A reducer's input gear and a gear case's output shaft each run in their own bearings and are never perfectly in line. This shaft links them. Measure from the floor of the input gear's socket.

- Input gear: hexagon socket, 6.05 mm across flats, 9 mm deep. A round relief of 6 mm goes 2 mm deeper, so the floor is the ledge left in the hexagon's corners.
- Far end: a loose sleeve with the same hexagon starts at 85 mm; the gear case's shaft ends inside it at 98.4 mm.
- Between them, from 14 to 84 mm, the way is a bore of 8 mm.
- Torque 2.8 Nm, 3.4 Nm at peak, reversing; 12,800 rpm; greased sockets.
- It must drop in from the rear without tools.
- 400 a year.

A rigid link would load both sets of bearings, so I let the shaft float. Its hexagons are 5.9 mm across flats, which gives 0.15 mm of play in each socket. The shaft can tilt a little and take up the offset.

It is bright bar of 7 mm in 42CrMo4, faced, with a hexagon milled on each end and then hardened against fretting. The corners of a 5.9 mm hexagon measure 6.8 mm, so they come out full from 7 mm stock, and no turning is needed between the ends. In the 8 mm bore it has 0.5 mm all round.

Strength isn't the limit: even a 5.9 mm round would see only 84 MPa at 3.4 Nm. The length is 97.6 mm, which leaves 0.8 mm at the far end when the shaft is level with the socket's floor. Its chamfered end measures 5.4 mm and can sink another 0.3 mm into the relief, so the end play is 1.1 mm in all. The hexagons are 15 mm long, more than either socket covers, and 0.8 mm chamfers help the ends find their sockets unseen.

The part in build123d (millimetres):

```python
"""Quill shaft. A floating shaft: each end has 0.15 of play in its greased socket, so it is a flexible coupling between the case's bearings and the sun's."""

from math import hypot
from build123d import *

SAWN_PLAY = 0.8  # of a sawn length that lies between several housings
EDGE = 0.3  # chamfer on turned edges
FLANGE_T, FRONT_PLATE_T, BEARING_HOUSING_L, GEAR_HOUSING_L, SPACER_L = 9, 17, 31.5, 42.5, 9.5
TRANSDUCER_HOUSING_L = 107
REAR_PLATE_T = 11
NECK_L = 40.5
Y_BEARING_HOUSING = FLANGE_T + FRONT_PLATE_T
Y_GEAR_HOUSING = Y_BEARING_HOUSING + BEARING_HOUSING_L
Y_SPACER = Y_GEAR_HOUSING + GEAR_HOUSING_L
Y_TRANSDUCER = Y_SPACER + SPACER_L
Y_REAR_PLATE = Y_TRANSDUCER + TRANSDUCER_HOUSING_L
Y_NECK = Y_REAR_PLATE + REAR_PLATE_T
Y_CASE = Y_NECK + NECK_L
Y_CARRIER = 80
TWIN_W = 10
GEAR_PLAY = 0.2
WINDOW_AT = 21
WEB_L = 4
WINDOW_L = TWIN_W + 2 * GEAR_PLAY
WINDOWS = [WINDOW_AT + k * (WINDOW_L + WEB_L) for k in range(2)]
CARRIER_L = WINDOWS[-1] + WINDOW_L + WEB_L
FIRST_CARRIER_T = 6
WASHER_T = 0.5
Y_FIRST_CARRIER = Y_CARRIER + CARRIER_L + WASHER_T + 0.1
Y_PLANET = Y_FIRST_CARRIER + FIRST_CARRIER_T + GEAR_PLAY
INPUT_SUN_L = 58
CUP_DEPTH = 9
HEX = 6
GEAR_AT = 39
GEAR_STUB_L = 23


def contour(start, *steps, bore=False):
    """Points (r, z) of a stepped shaft or bore. A step is (diameter, its end, chamfer); two diameters
    make a cone. Corners that stand out are chamfered, except beside a groove, whose chamfer is 0."""
    way, points, z = -1 if bore else 1, [], start
    steps = [((d if isinstance(d, tuple) else (d, d)), end, c[0] if c else EDGE) for d, end, *c in steps]
    for k, ((d0, d1), end, c) in enumerate(steps):
        for d, at, near, along in ((d0, z, k - 1, 1), (d1, end, k + 1, -1)):
            if 0 <= near < len(steps):
                rise = way * (d - steps[near][0][near < k]) / 2
                size = min(c, rise) if steps[near][2] and rise > 0.15 else 0
            else:
                size = c
            size *= d0 == d1
            corner = [(d / 2 - way * size, at), (d / 2, at + along * size)][::along]
            points += [p for p in corner if not points or hypot(p[0] - points[-1][0], p[1] - points[-1][1]) > 1e-6]
        z = end
    return [p for k, p in enumerate(points) if not k or p != points[k - 1]]


def ring_section(*points):
    """A face through points (r, z), to be revolved about z."""
    return Face(Wire.make_polygon([(r, 0, z) for r, z in points]))


def half_section(outside, inside=None):
    """The face between an outer and an inner contour, to be revolved about z."""
    ends = [(0, outside[-1][1]), *(inside or [])[::-1], (0, outside[0][1])]
    if inside and abs(inside[-1][1] - outside[-1][1]) < 1e-6:
        ends.pop(0)
    if inside and abs(inside[0][1] - outside[0][1]) < 1e-6:
        ends.pop()
    return ring_section(*outside, *ends)


def plane_at(z, way=1):
    """A plane across the piece's axis; holes go into the piece against its normal."""
    return Plane(origin=(0, 0, z), x_dir=(1, 0, 0), z_dir=(0, 0, way))


Y_QUILL = Y_PLANET + INPUT_SUN_L - CUP_DEPTH
QUILL_L = Y_CASE + GEAR_AT - GEAR_STUB_L - SAWN_PLAY - Y_QUILL
QUILL_D, QUILL_HEX, QUILL_HEX_L = 7, 5.9, 15
QUILL_SHAFT = (contour(0, (QUILL_D, QUILL_L, 0.8)), None)


def hexagon_end(start, end, across=HEX):
    """Cuts six flats on a shaft's end."""
    with BuildSketch(plane_at(start), mode=Mode.PRIVATE) as corners:
        Circle(across)
        RegularPolygon(across / 2, 6, major_radius=False, mode=Mode.SUBTRACT)
    extrude(corners.sketch, end - start, mode=Mode.SUBTRACT)


with BuildPart() as quill:
    revolve(half_section(*QUILL_SHAFT), Axis.Z)
    for start in (0, QUILL_L - QUILL_HEX_L):
        hexagon_end(start, start + QUILL_HEX_L, QUILL_HEX)

result = quill.part
```
